- Running surface of a small barrow's spoked wheel, on paving and over 15 mm sills.
- All sizes are from the wheel's axis and middle plane.
- Six Ø7.9 mm steel spokes, 60° apart, end 101.3 mm from the axis and are welded on.
- The axle should stand 103 to 107 mm above the ground.
- Where the frame's beams pass the rim, they are 62 mm either side of the middle plane; the deck begins 171 mm behind the axis.
- 222 N may act anywhere round it, also midway between spokes.
- Left outdoors all year and touched by hands, so no sharp edges.
- 300 a year.

Midway between two spokes is the worst place for the load. Taken as a straight beam 108 mm long and free at its ends, a 22.2 × 3.42 mm strip sees 222 × 108/4 ÷ (22.2 × 3.42²/6) = 138 MPa. S355 steel carries that with more than twice the strength in hand, and it welds well.

The inside diameter is 203.2 mm, which leaves the spokes a small root gap for the weld. The outside is then 210 mm and puts the axle 105 mm up.

The strip is laser cut to length, rolled to a hoop and butt welded, with the seam ground flush so that it rolls smoothly. The radius is about 30 times the thickness, an easy bend. Tumbling breaks the cut edges, for the hand and so that the powder coat holds on them.

CAD program (CadQuery, mm):

```python
"""Rim."""

import cadquery as cq

INCH = 25.4
RIM_ID, RIM_T, RIM_W = 8 * INCH, 3.42, 7 / 8 * INCH     # 10 gauge strip
WHEEL_R = RIM_ID / 2 + RIM_T

# a rolled hoop; its butt weld is ground flush
rim = (
    cq.Workplane("XY")
    .circle(WHEEL_R)
    .circle(RIM_ID / 2)
    .extrude(RIM_W / 2, both=True)
)

result = rim
```
